Needed: a rigid housing that holds the rubber root of a gripper finger, airtight at -80 to +120 kPa. 1,200 a year.

Datum: the front face, the underside and the centreline. A flat bracket, 31 mm wide, closes the front. It has M3 threads at ±8.5 mm, height 31 mm, and sends M2 screws 4 mm into the housing at ±13.4 mm, height 2.5 mm.

The root goes in from the front. It is 27 mm wide, 28 mm deep, and stands from 5 to 22 mm high, with 6.5 mm rear corners. Below it a neck, 22.4 mm wide and 25.8 mm deep, leaves through the underside. An insert in the root, 23 mm wide and reaching 22.7 mm high, presses the rubber outward; the side walls need a gap of 2 mm.

An air elbow with an M5 stud, 3.5 mm long, screws into the back at height 18 mm. Pressure can push the finger down with 91 N, and it must not come out.

The root is wider than the neck, so a ledge can hold the finger without glue or screws. The mouth in the underside is 22.8 mm wide and the pocket above it 27 mm, which leaves a ledge 2.1 mm wide at each side and 5 mm thick to take the 91 N.

I mill it from 6061-T6 flat bar in three set-ups. The open front lets a T-slot cutter reach the room behind the ledge, and lets the root slide in sideways. A 0.8 mm bevel round the pocket's front eases the rubber in.

The side walls and roof are 2 mm. The pocket's 27 mm width gives the 2 mm gap on each side of the insert. The back wall is 4 mm, so that the elbow's 3.5 mm stud has its full thread.

A lip, 4 mm thick, rises to 34.5 mm for the M3 screws. The M2 threads sit in the lower corners, beside the mouth.

The model, in build123d:

```python
"""Finger housing. Its front face is at x = 5, as x starts at the far side of the 5 mm bracket; its underside is at z = 0."""

import math
from build123d import *

tap_drill = {2: 1.6, 3: 2.5, 4: 3.3, 5: 4.2, 6: 5.0}
clear_hole = {2: 2.4, 3: 3.4, 4: 4.5, 5: 5.5, 6: 6.6}
drill_point = 140
module_w = 31
bracket_t = 5
lip_t, lip_z, lip_screw_y, lip_screw_z = 4, 34.5, 8.5, 31
corner_y, corner_z, corner_thread, corner_drill = 13.4, 2.5, 5, 6.5
housing_x, housing_h, housing_round, housing_corner = 37, 25, 3, 3.5
housing_wall, back_wall, ledge_t, pocket_corner = 2, 4, 5, 6.5
mouth_w, mouth_x, mouth_corner = 22.8, 31, 5.5
port_z = 18
root_lead = 0.8
pocket_x, pocket_w, pocket_z = housing_x - back_wall, module_w - 2 * housing_wall, housing_h - housing_wall


def rounded_outline(corners, plane=Plane.XY):
    """A sketch through corners (x, y) or (x, y, radius)."""
    with BuildSketch(plane) as sketch:
        with BuildLine():
            Polyline([c[:2] for c in corners], close=True)
        make_face()
        radii = {c[:2]: c[2] for c in corners if len(c) > 2 and c[2]}
        for radius in sorted(set(radii.values())):
            tips = sketch.vertices()
            fillet([tips.sort_by_distance(at)[0] for at in radii if radii[at] == radius], radius)
    return sketch.sketch


def blind_hole(d, depth, thread=0, thread_depth=0):
    """What a drill, and a tap or reamer after it, take out below z = 0."""
    tip = d / 2 / math.tan(math.radians(drill_point / 2))
    mouth = [(thread / 2, 0), (thread / 2, -thread_depth), (d / 2, -thread_depth)] if thread else [(d / 2, 0)]
    with BuildPart() as hole:
        revolve(rounded_outline([(0, 0), *mouth, (d / 2, -depth), (0, -depth - tip)], Plane.XZ), Axis.Z)
    return hole.part


def tongue(x0, x1, width, radius, near_radius=0):
    """Corners of a strip from x0 to x1, rounded at its x1 end."""
    return [(x0, -width / 2, near_radius), (x1, -width / 2, radius), (x1, width / 2, radius), (x0, width / 2, near_radius)]


def housing_outline(height, radius):
    return [(-module_w / 2, 0), (module_w / 2, 0), (module_w / 2, height, radius), (-module_w / 2, height, radius)]


with BuildPart() as housing:
    extrude(rounded_outline(housing_outline(housing_h, housing_corner), Plane.YZ.offset(bracket_t)), amount=housing_x - bracket_t, dir=(1, 0, 0))
    fillet(housing.faces().sort_by(Axis.X)[-1].edges(), housing_round)
    extrude(rounded_outline(housing_outline(lip_z, housing_wall), Plane.YZ.offset(bracket_t)), amount=lip_t, dir=(1, 0, 0))
    extrude(rounded_outline(tongue(0, mouth_x, mouth_w, mouth_corner)), amount=ledge_t, dir=(0, 0, 1), mode=Mode.SUBTRACT)
    pocket = rounded_outline(tongue(0, pocket_x, pocket_w, pocket_corner), Plane.XY.offset(ledge_t))
    extrude(pocket, amount=pocket_z - ledge_t, dir=(0, 0, 1), mode=Mode.SUBTRACT)
    with BuildSketch(Plane.YZ.offset(bracket_t)):  # lead-in for the rubber root
        with Locations((0, (ledge_t + pocket_z) / 2)):
            RectangleRounded(pocket_w + 2 * root_lead, pocket_z - ledge_t + 2 * root_lead, root_lead + 0.05)
    extrude(amount=root_lead, taper=45, mode=Mode.SUBTRACT)
    with BuildSketch(Plane.YZ.offset(bracket_t)):
        with Locations((-lip_screw_y, lip_screw_z), (lip_screw_y, lip_screw_z)):
            Circle(clear_hole[3] / 2)
        with Locations((0, port_z)):  # M5 air port
            Circle(5 / 2)
    extrude(amount=housing_x, mode=Mode.SUBTRACT)
    with Locations((bracket_t, -corner_y, corner_z), (bracket_t, corner_y, corner_z)):
        add(blind_hole(tap_drill[2], corner_drill, 2, corner_thread), rotation=(0, -90, 0), mode=Mode.SUBTRACT)

result = housing.part
```
